- First gear on the motor that turns a robot vacuum's suction roller; it must reduce 2.5 to 1 into the next gear.
- The motor's shaft is steel, 2.3 mm thick, with a straight knurl over its last 4 mm. The pinion must hold by that alone.
- Datum: the shaft's end. The mating gear lies from 0.3 to 3.3 mm back from it, 12.6 mm to the side. It has 30 teeth, module 0.6, pressure angle 20 degrees, profile shift −0.3, and is acetal.
- 12,000 rpm; 7 mN m in use, 40 mN m when the roller jams.
- Greased, in a closed case, and it should run quietly.
- 300,000 a year, one in each robot.

A ratio of 2.5 against 30 teeth gives 12 teeth of module 0.6. So few would be undercut, so I shift the profile by +0.3, which the mating gear's −0.3 balances at 12.6 mm.

At 12,000 rpm the teeth meet at π × 7.2 mm × 200 per second = 4.5 m/s. Acetal runs more quietly there than a steel pinion, and strength allows it. A jam puts 40 / 3.6 = 11.1 N on the teeth, which is 11.1 / (3 × 0.6 × 0.3) = about 21 MPa, a third of the yield strength.

The pinion is 4 mm long. That uses the whole knurl and overlaps the 3 mm mesh at both ends, so small errors in pressing it on don't matter. The bore is 2.26 mm, a light press on the shaft, with a lead-in at one end. Between bore and tooth roots 1.9 mm of plastic remains, enough to keep the grip.

The model, in build123d:

```python
"""Roller pinion. Its face on z = 0, with the bore's lead-in, looks toward the motor; the shaft's end lies at z = 4."""

from functools import cache
from math import acos, cos, degrees, pi, radians, sin, tan
from build123d import *

def polar(radius, angle, centre=(0, 0)):
    return centre[0] + radius * cos(radians(angle)), centre[1] + radius * sin(radians(angle))


SIDES = (1, -1)  # left, right
DRAFT, PLAIN_WALL = 0.6, 3  # degrees; walls up to 3 high go without
LEAD_IN = 0.4
GRIP = 0.04
FINE = 0.6
SHIFT = 0.3
BACKLASH = 0.1
PINION = 12


def outline(*corners):
    """A polygon; a corner's third number is its radius."""
    with BuildSketch(mode=Mode.PRIVATE) as sketch:
        Polygon(*[corner[:2] for corner in corners], align=None)
        for x, y, radius in (corner for corner in corners if len(corner) > 2 and corner[2]):
            fillet(sketch.vertices().sort_by_distance((x, y, 0))[0], radius)
    return sketch.sketch


@cache
def teeth(module, count, shift):
    """A spur gear of 20 degrees pressure angle, with a tooth on +x."""
    pitch, pressure = module * count / 2, radians(20)
    base, tip, root = pitch * cos(pressure), pitch + module * (1 + shift), pitch - module * (1.25 - shift)
    thickness = (pi / 2 + 2 * shift * tan(pressure)) / count - BACKLASH / (4 * pitch) + tan(pressure) - pressure

    def half(radius):
        roll = acos(min(1, base / radius))
        return degrees(thickness - tan(roll) + roll)

    low = max(base, root)
    flank = (low, low + 0.4 * (tip - low), tip)
    with BuildLine(mode=Mode.PRIVATE) as tooth:
        for way in SIDES:
            ThreePointArc(*[polar(r, way * half(r)) for r in flank])
            if low > root:
                Line(polar(root, way * half(low)), polar(low, way * half(low)))
        CenterArc((0, 0), tip, -half(tip), 2 * half(tip))
        CenterArc((0, 0), root, half(low), 360 / count - 2 * half(low))
    with BuildSketch(mode=Mode.PRIVATE) as sketch:
        make_face([edge.rotate(Axis.Z, 360 * k / count) for k in range(count) for edge in tooth.edges()])
    return sketch.sketch


def prisms(sketch, z0, z1, draft=None, edge=0):
    """A sketch's faces, extruded from z0 to z1. They narrow on the way by the draft, and end in an edge of that radius."""
    draft = DRAFT * (abs(z1 - z0) > PLAIN_WALL + 1e-6) if draft is None else draft
    solids = [Solid.extrude(Pos(0, 0, z0) * face, (0, 0, z1 - z0)) for face in sketch.faces()]
    if draft:
        neutral = Plane((0, 0, z0), z_dir=(0, 0, z1 - z0))
        solids = [solid.draft([face for face in solid.faces() if abs(face.normal_at().Z) < 0.5], neutral, draft) for solid in solids]
    return [solid.fillet(edge, solid.edges().filter_by_position(Axis.Z, z1 - 0.01, z1 + 0.01)) for solid in solids] if edge else solids


def pad(sketch, z0, z1, draft=None, mode=Mode.ADD, plane=Plane.XY, edge=0):
    add([plane.location * solid for solid in prisms(sketch, z0, z1, draft, edge)], mode=mode)


def turned(*corners, at=((0, 0),), mode=Mode.ADD):
    """Revolves a profile of (radius, z) about an upright axis through each spot."""
    solid = Solid.revolve((Plane.XZ * outline(*corners)).face(), 360, Axis.Z)
    add([Pos(*spot) * solid for spot in at], mode=mode)


def holes(spots, diameter, mouth, end, lead_in=LEAD_IN):
    """Straight holes with a lead-in at the mouth."""
    way, radius = (1 if end > mouth else -1), diameter / 2
    entry = [(radius + lead_in, mouth), (radius, mouth + way * lead_in)] if lead_in else [(radius, mouth)]
    turned((0, mouth), *entry, (radius, end), (0, end), at=spots, mode=Mode.SUBTRACT)


CENTRE = [(0, 0)]


def pinion(shaft):
    with BuildPart() as gear:
        pad(teeth(FINE, PINION, SHIFT), 0, 4, 0)
        holes(CENTRE, shaft - GRIP, 0, 4, 0.3)
    return gear.part


@cache
def make_roller_pinion():
    return pinion(2.3)


result = make_roller_pinion()
```
